Two copper terminals of a vacuum capacitor are held apart by one ring, which is also part of the vacuum wall. Take its lower end as zero.

- Below, a copper tube of 79 mm outside and 76 mm bore butts on the end face.
- Above, at 34 mm, a copper lip lies flat on the ring between 82.2 and 87 mm diameter.
- Both joints are vacuum-tight, made at 800 °C and baked at 400 °C.
- Electrodes up to 68.8 mm across stand inside and mustn't touch.
- Largest outside diameter 92 mm. A label is stuck on the outside.
- 7.5 kV peak between the ends, in cabinet air with dust. Surface path at least 4 mm per kV.
- About 600 N of axial air load.

Glass would soften at 800 °C, so the ring is alumina, pressed and fired.

The outside is 87 mm, flush with the upper lip. The wall is 6.35 mm, which puts the bore at 74.3 mm. That supports the whole end of the lower tube and stays 2.75 mm clear of the electrodes. The air load is only 600 / 1,610 = 0.4 MPa, so the joint faces set the wall, not strength.

The 34 mm height gives 4.5 mm of surface per kilovolt. The outside is glazed so that dust wipes off.

Firing shrinks the ring unevenly, so it is pressed with extra height and both ends are ground flat and parallel. They are then metallised so that filler will wet them. The even wall helps it fire without warping. All four edges have 0.3 mm chamfers, because sharp ceramic edges chip.

The model, in build123d:

```python
"""Insulator."""

from build123d import *

INSULATOR_Z = 18
SHELL_Z = 52
EDGE = 0.3  # chamfer on all four edges
INSULATOR_D, INSULATOR_H = 87, SHELL_Z - INSULATOR_Z
INSULATOR_WALL = 6.35
UP = (Align.CENTER, Align.CENTER, Align.MIN)


def ring(outside, bore, height, z=0):
    with BuildPart() as part:
        with Locations((0, 0, z)):
            Cylinder(outside / 2, height, align=UP)
            Hole(bore / 2)
    return part.part


stock = 0

with BuildPart() as insulator:
    add(ring(INSULATOR_D, INSULATOR_D - 2 * INSULATOR_WALL, INSULATOR_H + 2 * stock, -stock))
    chamfer(insulator.edges().filter_by(GeomType.CIRCLE), EDGE + stock)

result = insulator.part
```
